Two M8 terminals, 106 mm apart with their pads in one plane, must be joined by a conductor for 160 A that loses at most 4.3 W at 90 °C. Taking the first screw as datum, its main run lies 7.6 mm below the pad plane in an insulating slot 2.4 mm high, whose floor has a bead that leaves 2.16 mm and can be sprung back by 0.04 mm, between end stops at -23 and +175 mm along the row; fingers at both ends hold its front edge 52 mm behind the screws, and the slot's back corner is at 68.1 mm. The conductor must be down in the slot by 46.5 mm behind the screws, and heat-shrink tube is slid over each terminal end. Other phases' lugs, 16.5 mm wide, stand at 23 mm pitch and need 5.5 mm of air with 0.25 mm of end play each; there is 9 mm of room beyond the screws, and each end takes 25 N square to its flat face, 63 mm from its washer's edge. Yearly need: 20,000.

A joint in the current path would add heat, so this is one piece: a comb blanked from half-hard copper strip, pierced, stepped and tumbled.

- **Lugs:** 16.5 mm wide, which leaves 6.0 mm of air with the play taken up. They are no wider at the tip than at the root, so the tube slides on.
- **Thickness:** 2.2 mm. With a 16 mm spine that gives 35.2 mm². It springs the slot open by 0.04 mm at the bead, which holds the spine flat under the roof. About 220 mm of path loses 160² × 0.220 × 0.022 / 35.5 = 3.5 W. The load on the flat face gives 25 × 63 / 13.3 = 118 MPa, against a yield near 200.
- **Spine:** 197.5 mm long, so that the fingers catch both ends, with 0.25 mm of play at each stop.
- **Step:** two 90° bends with a 2.2 mm inside radius rise 6.6 mm, and 1 mm of straight makes up the 7.6. This takes only 6.6 mm of depth and ends at the 46.5 mm limit.
- **Holes:** 8.4 mm for M8, 8 mm from the tips and far from the bends.

The part in FreeCAD (millimetres):

```python
"""Conductor L1. A spine with two lugs; z = 0 is the middle of the lugs.

x = 0 is the middle of the spine, and y = 0 is the open side of the plastic housing:
the first screw stands at x = -76, y = -42, and the pads lie at z = -1.1.
The housing has a chamber (slot) for the spine of each phase, with partitions between them.
Caps close its ends; their ribs are the end stops.
"""

from math import cos, radians, sin

import FreeCAD as App
import Part
from FreeCAD import Vector

LENGTH = 208
DEVICE_PITCH = 106  # like phase to like phase
POLE_PITCH = 23
THICK = 2.2
LUG_WIDTH = 16.5  # 6.5 of air between phases; 6 with all the end play taken up
SPINE_WIDTH = 16
LUG_REACH = 50  # ahead of the housing
BOLT_HOLE = 8.4  # lug M8, for the screw terminal of an NH 00 device
HOLE_TO_TIP = 8
TIP_R = 0.5
CORNER_R = 1  # lug roots and spine ends
BEND_R = THICK  # the bends lie across the rolling direction
END_PLAY = 0.25  # to the ribs of the caps
STEPS = {"L1": (2, 90), "L2": (1, 60), "L3": (0, 0)}  # chambers below the lugs, angle of the step
DEPTH = 29.5
WALL = 3
PARTITION = 1.4
SLOT = 2.4  # chamber for one spine
EDGE_R = 0.4
NOTCH_DEPTH = 4.5  # notch in the housing round each lug; leaves 7 of creepage from a lug to the next spine
CAP_THICK = 2
RIB_LENGTH = 3  # keeps the spines back from the ends of the partitions
CHAMBER_PITCH = SLOT + PARTITION
HOUSING_LENGTH = LENGTH - 2 * CAP_THICK
CHAMBER_DEPTH = DEPTH - WALL
SPINE_LENGTH = HOUSING_LENGTH - 2 * (RIB_LENGTH + END_PLAY)
SPINE_BACK = CHAMBER_DEPTH - EDGE_R  # it seats in the rounded corner of its chamber
SPINE_FRONT = SPINE_BACK - SPINE_WIDTH
HOLE_Y = HOLE_TO_TIP - LUG_REACH
MID_R = BEND_R + THICK / 2
LUG_X = {phase: [(i - 1) * POLE_PITCH + side * DEVICE_PITCH / 2 for side in (-1, 1)] for i, phase in enumerate(STEPS)}


def drop_of(phase):
    return STEPS[phase][0] * CHAMBER_PITCH


def lug_line(phase, front, back, height):
    """Edges at a height above the middle line of a lug, between two values of y.
    Its step ends at the floor of the notch."""
    drop, angle = drop_of(phase), STEPS[phase][1]
    a = radians(angle)
    x = -LUG_WIDTH / 2
    start = Vector(x, front, height)
    end = Vector(x, back, height - drop)
    if not drop:
        return [Part.makeLine(start, end)]
    straight = (drop - 2 * MID_R * (1 - cos(a))) / sin(a)
    knee_centre = Vector(x, NOTCH_DEPTH - 2 * MID_R * sin(a) - straight * cos(a), -MID_R)
    heel_centre = Vector(x, NOTCH_DEPTH, MID_R - drop)
    knee = [knee_centre + Vector(0, sin(t), cos(t)) * (MID_R + height) for t in (0, a / 2, a)]
    heel = [heel_centre - Vector(0, sin(t), cos(t)) * (MID_R - height) for t in (a, a / 2, 0)]
    return [
        Part.makeLine(start, knee[0]),
        Part.Arc(*knee).toShape(),
        Part.makeLine(knee[2], heel[0]),
        Part.Arc(*heel).toShape(),
        Part.makeLine(heel[2], end),
    ]


phase = "L1"
drop = drop_of(phase)

# Lug
x = -LUG_WIDTH / 2
top = lug_line(phase, -LUG_REACH, SPINE_FRONT, THICK / 2)
bottom = lug_line(phase, -LUG_REACH, SPINE_FRONT, -THICK / 2)
root = Part.makeLine(Vector(x, SPINE_FRONT, THICK / 2 - drop), Vector(x, SPINE_FRONT, -THICK / 2 - drop))
tip = Part.makeLine(Vector(x, -LUG_REACH, -THICK / 2), Vector(x, -LUG_REACH, THICK / 2))
profile = Part.Wire(top + [root] + bottom[::-1] + [tip])
lug = Part.Face(profile).extrude(Vector(LUG_WIDTH, 0, 0))
tip_edges = [
    e for e in lug.Edges
    if abs(e.Length - THICK) < 1e-5 and abs(e.CenterOfMass.y + LUG_REACH) < 1e-5
]
lug = lug.makeFillet(TIP_R, tip_edges)
lug = lug.cut(Part.makeCylinder(BOLT_HOLE / 2, 2 * THICK, Vector(0, HOLE_Y, -THICK)))

# Conductor
spine = Part.makeBox(
    SPINE_LENGTH, SPINE_WIDTH, THICK, Vector(-SPINE_LENGTH / 2, SPINE_FRONT, -drop - THICK / 2)
)
conductor = spine.multiFuse([lug.translated(Vector(x, 0, 0)) for x in LUG_X[phase]]).removeSplitter()
corners = [
    e for e in conductor.Edges
    if abs(e.Length - THICK) < 1e-5 and e.CenterOfMass.y > SPINE_FRONT - 1e-5
]
conductor = conductor.makeFillet(CORNER_R, corners)  # lug roots and spine ends

result = conductor
Part.show(result)
```
